- A robot's plastic head is screwed down to a steel neck plate by two M5 screws from below. This part gives them their threads inside the head and spreads their pull.
- Datum: the head's centre line on the inside of its floor; x forward.
- Screws: at (-10, ±13). The head's floor between is nylon, 3 mm thick.
- Post opening in the floor: 28 mm across, centred at x 23.
- Head's wall: round, 35 mm in radius inside, centred at x 7, with a rounded corner of 3 mm radius at the floor.
- Access: fitted through the face opening before the head is mounted. Afterwards nobody can hold it, so it mustn't turn or drop.
- Load: about 750 N in each screw when someone pushes the head back with 150 N.
- Dry, indoors. Yearly need: 300.

Two loose nuts would turn, and would press 750 N each into soft nylon over a small ring. One plate joins both threads, so neither can turn, and it is glued to the floor so it stays put until the screws arrive.

It is cut by laser from 2 mm mild steel and zinc-plated. The shape is a slot outline, 44 x 18 mm, with a 6.4 mm hole at each screw for a pressed-in M5 nut. Round ends leave no corner to dig into the nylon.

The plate bears on about 660 mm², so 1,500 N from both screws press on the floor with 2.3 MPa. Its front edge lies at x -1, 10 mm from the post's opening, and its ends stay 4.6 mm from the round wall, which clears the rounded corner by 1.6 mm.

CAD program (FreeCAD, mm):

```python
"""Neck nut plate, about the middle between its screws, which lies at x -10 from the head's centre line; its underside is on z = 0."""

import FreeCAD as App
import Part
from FreeCAD import Vector

NECK_SCREWS = [(-10, 13), (-10, -13)]
SHEET = 2
CLINCH = {3: (4.2, 6.3, 1.5), 4: (5.4, 7.9, 2), 5: (6.4, 8.7, 2), 6: (8.7, 11, 4)}  # self-clinching nuts: hole, body, height


def holes(shape, spots, d):
    """Cuts round holes through the sheet."""
    return shape.cut([Part.makeCylinder(d / 2, SHEET + 2, Vector(x, y, -1)) for x, y in spots])


y = NECK_SCREWS[0][1]
r = 18 / 2
outline = Part.Wire([
    Part.LineSegment(Vector(r, -y, 0), Vector(r, y, 0)).toShape(),
    Part.Arc(Vector(r, y, 0), Vector(0, y + r, 0), Vector(-r, y, 0)).toShape(),
    Part.LineSegment(Vector(-r, y, 0), Vector(-r, -y, 0)).toShape(),
    Part.Arc(Vector(-r, -y, 0), Vector(0, -y - r, 0), Vector(r, -y, 0)).toShape(),
])
plate = Part.Face(outline).extrude(Vector(0, 0, SHEET))
plate = holes(plate, [(0, y) for _, y in NECK_SCREWS], CLINCH[5][0])

result = plate
Part.show(result)
```
